Background: a screw pushes a track's front wheel forward to tension the track. This part holds the screw's rear end on the track beam.

Datum: the beam's top face, on its centreline.
- The beam is an open-bottomed steel trough with a 3.4 mm wall. It is 133 wide inside, with its upper corners bevelled at 45 degrees by about 22. It may be cut.
- The M20 screw lies along the beam, 31.75 above the datum. It turns in this part, and its head and two nuts, 30 across flats, bear on the two faces.
- Thrust: 14 kN along the screw, at peak drive in reverse.
- Room: up to 110 above the datum, where the track returns, and down to 100 below it, where the rollers turn. No more than 25 along the screw.
- Mud, water and stones.
- Quantity: 200 a year.

The thrust acts 32 mm above the beam, so this is a short cantilever, and its root decides the thickness. At the beam's top the moment is 14 kN × 31.75 mm = 445 N m. A neck 70 wide and 19.05 thick has a section modulus of 4,230 mm³, which gives 105 MPa. Plate of 9.5 mm would reach 420 MPa and yield.

Welded only to the thin top, the plate would bend it. So it passes through a slot and widens below into a foot that fills the trough, 133 wide and 59 deep, with bevelled corners to match. The welds on the walls then take the moment as a couple.

One flat laser-cut piece of S235 does all this without a bend, and welds readily to the beam. The 21 mm hole lets the screw turn. The upper corners have a 10 mm radius.

The part in OpenSCAD (millimetres):

```openscad
// Tension anchor. Fills the beam's hollow, and stands up through its top to take the screw's 14 kN.
// Y is up, and the beam's top face is at Y = 230; Z lies along the screw.

$fn = 96;

BEAM_T = 3.42;
WHEEL_T = 19.05;
BEAM_W = 140;
BEAM_TOP = 230;
BEAM_BEVEL = 22;
BEAM_IN = BEAM_W - 2 * BEAM_T;
RIB_LOW = 168;
RIB_PLAY = 0.2;
GUIDE = [88.9, 63.5];
IDLER = [-720.5, BEAM_TOP + GUIDE[1] / 2];
ANCHOR_W = 70;
ANCHOR_R = 10;
SCREW_CLEARANCE = 21;
eps = 0.01;

// The beam's hollow above the rollers.
module beam_inside() {
    half = BEAM_IN / 2 - RIB_PLAY;
    top = BEAM_TOP - BEAM_T;
    bevel = BEAM_BEVEL - 1.5;
    polygon([
        [half, RIB_LOW], [half, top - bevel], [half - bevel, top],
        [bevel - half, top], [-half, top - bevel], [-half, RIB_LOW]
    ]);
}

// The upright, centred on the screw, with its top corners rounded.
module upright() {
    height = GUIDE[1] + 2 * BEAM_T;
    hull() {
        translate([-ANCHOR_W / 2, -height / 2 - eps])
            square([ANCHOR_W, 1]);
        for (side = [-1, 1])
            translate([side * (ANCHOR_W / 2 - ANCHOR_R), height / 2 - ANCHOR_R])
                circle(r = ANCHOR_R);
    }
}

module anchor() {
    linear_extrude(height = WHEEL_T)
        difference() {
            union() {
                beam_inside();
                translate([0, IDLER[1]])
                    upright();
            }
            translate([0, IDLER[1]])
                circle(d = SCREW_CLEARANCE);
        }
}

anchor();
```
